First rotor of a two-rotor server fan: it takes in 9 l/s and sends it on with about 20 m/s of swirl, at 22,000 rpm. Make 500,000 a year.

Heights are from the fan's middle joint, rising toward the intake. The duct's radius grows from 18.78 mm at 7.4 to 18.95 at 24, and its open face is at 30. Fixed vanes end at height 5.

The rotor is built on two metal inserts. One is a cup, 23.2 in diameter and 0.8 thick, from 6.6 to 22, open downward. Its top has a 5 mm centre hole, three 2 mm holes at radius 6.5 and three 2.5 mm holes between them. The other is a 3 mm shaft ending at 24.4, with a groove at 22.6 to 23.4. A magnet ring, 21.55 × 19.6, is glued into the cup and must stop at 18.1. A bearing spring pushes up at 20.3.

The winding inside needs some cooling air. The rotor is balanced by adding putty. Air reaches 70 °C; V-0 plastic.

PBT-GF30 V0 is stiff and stable in hot air, and injection moulding over cup and shaft joins all three without a press fit. Plastic runs through the cup's three small holes as studs. Their heads carry on down the wall as three seats that stop the magnet at 18.1 mm.

Five blades each wrap 60° and rise 16 mm. That leaves 12° between neighbours, so none hides another and the mould opens straight along the axis. Their tips run at radius 18.35, a gap of 0.43 to 0.60 mm to the duct. They are thickest a third of the way back, up to 1.3 mm at the root and 1.15 mm at the tip (the program's 1.05 mm lies beyond the trim at 18.35), and the edges are 0.55 mm so that they fill. Both faces meet the hub in fillets.

The hub's face is a trough with three ribs, which gives the putty a wall to sit against. Three vents line up with the cup's larger holes and let air past the winding. The hub ends 0.6 mm inside the open face.

CAD program (CadQuery, mm):

```python
"""Inlet impeller."""

import cadquery as cq
from math import cos, hypot, radians, sin, tan

INLET_L = 30
DRAFT = tan(radians(0.6))
SKIN = 0.04  # a wall stands so much proud under a blade, and a root's fillet starts so much inside it
FLOOR_Z = 2
SHAFT_D = 3
TUBE_L = 15.5
SHAFT_Z, SHAFT_L, SHAFT_CHAMFER, SHAFT_SLIP = 0.4, 24, 0.25, 0.005
CLIP_BORE = 1.9
CLIP_T = 0.5
CLIP_GROOVE = (FLOOR_Z - SHAFT_Z - CLIP_T, FLOOR_Z - SHAFT_Z + 0.05)
HUB_GROOVE = (22.2, 23)
HUB_GROOVE_D = 2.4
SPRING_L = 2.8
STATOR_R = 9.5
YOKE_D, YOKE_T, YOKE_BEND, YOKE_Z, YOKE_H, YOKE_BORE = 23.2, 0.8, 1.6, 6.6, 15.4, 5
STUDS, STUD_R, STUD_D, STUD_HEAD, STUD_HEAD_H, VENT_D = 3, 6.5, 2, 3, 0.8, 2.5
MAGNET_BORE = 19.6
MAGNET_Z = 7.6
MAGNET_L = 10.5
HUB_R, HUB_DECK, HUB_SHOULDER, HUB_BOSS_R, HUB_INSET, HUB_RIB, NOSE_R, TROUGH_R = 12.65, 23.2, 24.6, 3.2, 0.6, 1, 11.4, 10.5
TIP_R, ROOT_R, SKEW, BLADE_EDGE, BLADE_ROOT, BLADE_TIP = 18.35, 12, 15, 0.55, 1.3, 1.05
PAD_DRAFT, HUB_ROUND, RIB_INSET = tan(radians(0.9)), 0.6, 0.4  # the hub's draft under a blade; the fillets and ribs in its trough
INLET_BLADES = dict(count=5, foot=7.8, rise=16, wrap=60, camber=0.4, length=INLET_L)
TUBE_TOP = FLOOR_Z + TUBE_L
BOSS_Z = TUBE_TOP + SPRING_L
YOKE_TOP = YOKE_Z + YOKE_H
MAGNET_SEAT = MAGNET_Z + MAGNET_L
QUARTER = 4 / 3 * (2 ** 0.5 - 1)  # the handles of a cubic Bezier that draws a quarter of an ellipse


def polar(r, angle):
    return r * cos(radians(angle)), r * sin(radians(angle))


VENTS = [polar(STUD_R, (k + 0.5) * 360 / STUDS) for k in range(STUDS)]  # through yoke and hub, they let air past the winding


def turned(*profile, arc=360):
    """A round body from its (radius, z) outline."""
    return cq.Workplane("XZ").polyline(profile).close().revolve(arc, (0, 0, 0), (0, 1, 0))


def ring(outside, bore, length, z=0):
    return turned((bore / 2, z), (outside / 2, z), (outside / 2, z + length), (bore / 2, z + length))


def around(count, body):
    """Copies of a body, evenly spaced round the axis."""
    shape = body.val()
    return cq.Workplane().newObject(
        [shape.rotate(cq.Vector(0, 0, 0), cq.Vector(0, 0, 1), k * 360 / count) for k in range(count)]
    )


def blade_plane(angle):
    """The plane of a blade's section at an angle round the hub: x runs outward from the root, y along the axis."""
    return cq.Plane(
        cq.Vector(*polar(ROOT_R, angle)),
        cq.Vector(*polar(1, angle + SKEW)),
        cq.Vector(*polar(1, angle + SKEW - 90)),
    )


def upright(angle, low, high, out):
    """A rectangle in that plane, between two heights."""
    plane = blade_plane(angle)
    return cq.Wire.makePolygon([plane.toWorldCoords(p) for p in ((0, low), (out, low), (out, high), (0, high))], close=True)


def camber_line(foot, rise, wrap, camber, **_):
    """Angle, height and climb per radian at seven stations along a blade."""
    return [(s, wrap * s, foot + rise * (s + camber * s * (1 - s)), rise * (1 + camber * (1 - 2 * s)) / radians(wrap)) for s in (k / 6 for k in range(7))]


def blade(blades, out=8):
    """An aerofoil, thickest a third of the way behind its leading edge; both faces run into the hub in a fillet of half its thickness."""
    sections = []
    for s, angle, z, climb in camber_line(**blades):
        behind = 1 - s if blades["wrap"] > 0 else s
        belly = (2.6 * behind ** 0.5 * (1 - behind)) ** 0.5
        thick, thin = (BLADE_EDGE + belly * (most - BLADE_EDGE) for most in (BLADE_ROOT, BLADE_TIP))
        root, tip = thick / 2 * hypot(1, climb / HUB_R), thin / 2 * hypot(1, climb / TIP_R)
        fillets = []
        for side, grow in ((1, -DRAFT), (-1, PAD_DRAFT)):
            skin = (HUB_R - ROOT_R + (z + 2 * side * root - YOKE_Z) * grow - SKIN) / cos(radians(SKEW))
            fillets.append([
                (skin, z + 2 * side * root),
                (skin, z + (2 - QUARTER) * side * root),
                (skin + (1 - QUARTER) * thick / 2, z + side * root),
                (skin + thick / 2, z + side * root),
            ])
        upper, lower = fillets
        section = (
            cq.Workplane(blade_plane(angle))
            .moveTo(0, z)
            .lineTo(*upper[0])
            .bezier(upper)
            .lineTo(out, z + tip)
            .lineTo(out, z - tip)
            .lineTo(*lower[-1])
            .bezier(lower[::-1])
            .close()
        )
        sections.append(section.val())
    return cq.Workplane(obj=cq.Solid.makeLoft(sections)).intersect(cq.Workplane().circle(TIP_R).extrude(INLET_L))


def under_blade(blades, out=8):
    """The room under a blade, with a steep ramp at each end."""
    line, floor, way = camber_line(**blades), YOKE_Z - 1, blades["wrap"] / abs(blades["wrap"])
    middle = [upright(angle, floor, z, out) for _, angle, z, _ in line]
    ramps = [upright(angle, floor, YOKE_Z - 0.5, out) for angle in (-3 * way, blades["wrap"] + 7 * way)]
    return (
        cq.Workplane(obj=cq.Solid.makeLoft(middle))
        .union(cq.Workplane(obj=cq.Solid.makeLoft([ramps[0], middle[0]], True)))
        .union(cq.Workplane(obj=cq.Solid.makeLoft([middle[-1], ramps[1]], True)))
    )


def trough(top):
    """The room for balance putty in the hub's face: pockets with rounded corners, between ribs that stop short of the face."""
    section = (HUB_BOSS_R - 0.2, HUB_DECK), (TROUGH_R, HUB_DECK), (TROUGH_R + 0.1, top), (1.9, top)
    rib = (
        cq.Workplane("YZ")
        .polyline([(-HUB_RIB / 2 - 0.1, HUB_DECK), (HUB_RIB / 2 + 0.1, HUB_DECK), (HUB_RIB / 2, top), (-HUB_RIB / 2, top)])
        .close()
        .extrude(HUB_R)
    )
    pocket = (
        turned(*section, arc=360 / STUDS)
        .cut(rib)
        .cut(rib.rotate((0, 0, 0), (0, 0, 1), 360 / STUDS))
        .edges("not >Z")
        .fillet(HUB_ROUND)
    )
    return turned(*section).intersect(ring(2 * HUB_R, 1, RIB_INSET, top - RIB_INSET)).union(around(STUDS, pocket))


def impeller(blades):
    top, under = blades["length"] - HUB_INSET, YOKE_TOP - YOKE_T - STUD_HEAD_H
    taper = (HUB_SHOULDER - YOKE_Z) * DRAFT
    # the head of each stud runs on down the yoke's wall, as a seat for the magnet
    stud = (
        cq.Workplane("XZ")
        .polyline([(STUD_R - STUD_HEAD / 2, under), (STATOR_R, under), (MAGNET_BORE / 2, MAGNET_SEAT), (YOKE_D / 2 - 0.3, MAGNET_SEAT),
                   (YOKE_D / 2 - 0.3, YOKE_TOP), (STUD_R - STUD_HEAD / 2, YOKE_TOP)])
        .close()
        .extrude(STUD_HEAD / 2, both=True)
    )
    # hub
    wheel = (
        turned((0, YOKE_Z), (HUB_R, YOKE_Z), (HUB_R - taper, HUB_SHOULDER), (NOSE_R, top), (0, top))
        .cut(trough(top))
        .cut(cup(YOKE_D, YOKE_H, YOKE_BEND + YOKE_T).translate((0, 0, YOKE_Z)))
        .union(cq.Workplane(origin=(0, 0, BOSS_Z)).circle(HUB_BOSS_R).extrude(YOKE_TOP - BOSS_Z))
        .union(around(STUDS, stud))
        .cut(cq.Workplane().pushPoints(VENTS).circle(VENT_D / 2).extrude(top))
    )
    # under each blade the hub is drafted the other way
    pad = under_blade(blades).intersect(
        turned((0, YOKE_Z), (HUB_R + SKIN, YOKE_Z), (HUB_R + SKIN + (HUB_SHOULDER - YOKE_Z) * PAD_DRAFT, HUB_SHOULDER), (0, HUB_SHOULDER))
    )
    return (
        wheel
        .union(around(blades["count"], pad))
        .union(around(blades["count"], blade(blades)))
        .cut(make_yoke().translate((0, 0, YOKE_Z)))
        .cut(make_shaft().translate((0, 0, SHAFT_Z)))
    )


def cup(d, height, bend):
    return cq.Workplane().circle(d / 2).extrude(height).edges(">Z").fillet(bend)


def make_yoke():
    return (
        cup(YOKE_D, YOKE_H, YOKE_BEND + YOKE_T)
        .cut(cup(YOKE_D - 2 * YOKE_T, YOKE_H - YOKE_T, YOKE_BEND))
        .cut(cq.Workplane().circle(YOKE_BORE / 2).extrude(YOKE_H))
        .cut(cq.Workplane().polarArray(STUD_R, 0, 360, STUDS).circle(STUD_D / 2).extrude(YOKE_H))
        .cut(cq.Workplane().pushPoints(VENTS).circle(VENT_D / 2).extrude(YOKE_H))
    )


def make_shaft():
    shaft = cq.Workplane().circle((SHAFT_D - SHAFT_SLIP) / 2).extrude(SHAFT_L).edges("%CIRCLE").chamfer(SHAFT_CHAMFER)
    for (a, b), d in ((CLIP_GROOVE, CLIP_BORE), (HUB_GROOVE, HUB_GROOVE_D)):
        shaft = shaft.cut(ring(2 * SHAFT_D, d, b - a, a))
    return shaft


result = impeller(INLET_BLADES)
```
